This back wall holds an equipment box, about 150 kg when full, on our carrier's frame and carries the electrics. One right and one left per machine, 40 a year.

Coordinates: x ahead of the rear axle, z above ground.
- Frame: M10 threads at (690, 400), (1150, 400), (690, 590), (1040, 590), (440, 990), (1162, 950). The frame plate has a window from x 540 to 1140, z 660 to 985, and a 90 mm hole behind each of the five cable grommets outside it; elsewhere it lies flat against the wall.
- Units, two of 230 × 170 at (680, 770) and (1015, 770), one of 230 × 104 at (760, 925): M6. One of 160 × 100 at (1050, 920): M4; on the right it is a circuit board, with two more screws 28 above and below its middle.
- Left only: a pump at (1230, 780), four M6.
- Cables: 70 mm grommets at (590, 930), (590, 600), (855, 600), (1145, 600), (1375, 850), (1375, 965).
- Box floor at z 333; deck underside at 1047, rising to 1099 at the rear.

Units are changed from outside only.

One flat 3 mm sheet of S235 serves both sides. Right and left box get the same holes, so there is one cutting program and one blank; only the nuts are pressed in from opposite faces. The pump's four holes stay unused on the right, and the circuit board's two middle ones on the left.

Six M10 bolts share the box: 150 × 9.81 / 6 = 245 N each. Its weight sits about 165 mm out from the frame, so the two top bolts, some 637 mm above the box's foot, are also pulled with 1472 × 165 / 637 / 2 = 191 N each. Even when jolts treble the load, a bolt presses on its hole with only 3 × 245 / (10 × 3) = 25 MPa. The pull, trebled to 573 N, bends the sheet between a top bolt and the deck's weld, up to 109 mm above it; spread over twice that width, it makes about 573 × 109 / (218 × 3² / 6) = 191 MPa. S235 yields at 235 MPa, so 3 mm is enough and the frame plate behind does the stiffening.

Nobody can hold a nut behind the wall, so the units screw into clinch nuts, with 8.7 mm holes for M6 and 5.4 mm for M4. The nuts' bodies stand out at the back, which works because all four units lie within the frame's window. The pump lies outside it, so it has 6 mm holes for studs with flush heads.

In the middle the lower edge follows the floor, and the upper edge follows the deck with its ramp, so both weld on without gaps. The bolt holes are 11 mm, to take up the frame's welding error.

The model, in CadQuery:

```python
"""Box inner wall, drawn lying flat: x runs ahead of the rear axle, y is the height above ground (z in the brief), and z is the sheet's thickness."""

import cadquery as cq

CHIN_Z = 817
DECK_Z, FENDER_Z = 1050, 1102  # top of the side boxes, front and rear
FENDER_X, DECK_X = 440, 820  # the ramp between the two
CLEAR = {4: 4.5, 5: 5.5, 6: 6.6, 8: 9, 10: 11, 12: 13.5, 16: 17.5, 20: 22}
CLINCH = {4: (5.4, 7.9, 2), 6: (8.7, 11, 4)}  # self-clinching nuts: hole, body and its height


def pattern(us, vs):
    return [(u, v) for u in us for v in vs]


def both(v):
    return -v, v


ARCH = [(1225, 333), (1247, 603), (1456, CHIN_Z)]  # over the front wheel
BOX_BOLTS = [(690, 400), (1150, 400), (690, 590), (1040, 590), (440, 990), (1162, 950)]
CABLE_HOLES, CABLE_HOLE = [(590, 930), *pattern((590, 855, 1145), (600,)), *pattern((1375,), (850, 965))], 70  # the low row keeps the cables below the engine's hot turbocharger, behind the frame
SHEET = 3
BOX_FLOOR = ARCH[0][1]
WEDGE_X = 40  # where the deck runs out on the frame plate
REAR_WALL = [(267, FENDER_Z - SHEET), (267, 954), (520, 713), (520, BOX_FLOOR)]
COOLANT_PUMP_AT, COOLANT_PUMP_STUDS = (1230, 780), pattern(both(36), both(26))  # on the left inner wall
BAY_A, BAY_B, BAY_C, BAY_D = ((680, 770), (230, 170), 6), ((1015, 770), (230, 170), 6), ((760, 925), (230, 104), 6), ((1050, 920), (160, 100), 4)


def unit_screws(bay):
    (length, width), edge = bay[1], bay[2] + 2
    return pattern(both(length / 2 - edge), both(width / 2 - edge))


BOARD_SCREWS = unit_screws(BAY_D) + pattern((0,), both(28))
WALL_NUTS = {6: [(bay[0][0] + u, bay[0][1] + v) for bay in (BAY_A, BAY_B, BAY_C) for u, v in unit_screws(bay)], 4: [(BAY_D[0][0] + u, BAY_D[0][1] + v) for u, v in BOARD_SCREWS]}

top = FENDER_Z - SHEET
rear_x = REAR_WALL[-1][0] - 10
wall = (
    cq.Workplane("XY")
    .polyline([(WEDGE_X + 6, top), (-115, 922), (-115, 780), (380, 780), (rear_x, 640), (rear_x, BOX_FLOOR), *ARCH,
               (ARCH[-1][0], DECK_Z - SHEET), (DECK_X, DECK_Z - SHEET), (FENDER_X, top)])
    .close()
    .extrude(SHEET)
    .edges("|Z and <X")
    .fillet(20)
    .edges("|Z")
    .edges(cq.selectors.BoxSelector((370, 630, -1), (rear_x + 10, 790, SHEET + 1)))
    .fillet(60)
)

wall = (
    wall.faces(">Z")
    .workplane(origin=(0, 0, 0))
    .pushPoints(BOX_BOLTS)
    .hole(CLEAR[10])
    .pushPoints(CABLE_HOLES)
    .hole(CABLE_HOLE)
    .pushPoints([(COOLANT_PUMP_AT[0] + u, COOLANT_PUMP_AT[1] + v) for u, v in COOLANT_PUMP_STUDS])
    .hole(6)
)
for d, spots in WALL_NUTS.items():
    wall = wall.pushPoints(spots).hole(CLINCH[d][0])

result = wall
```
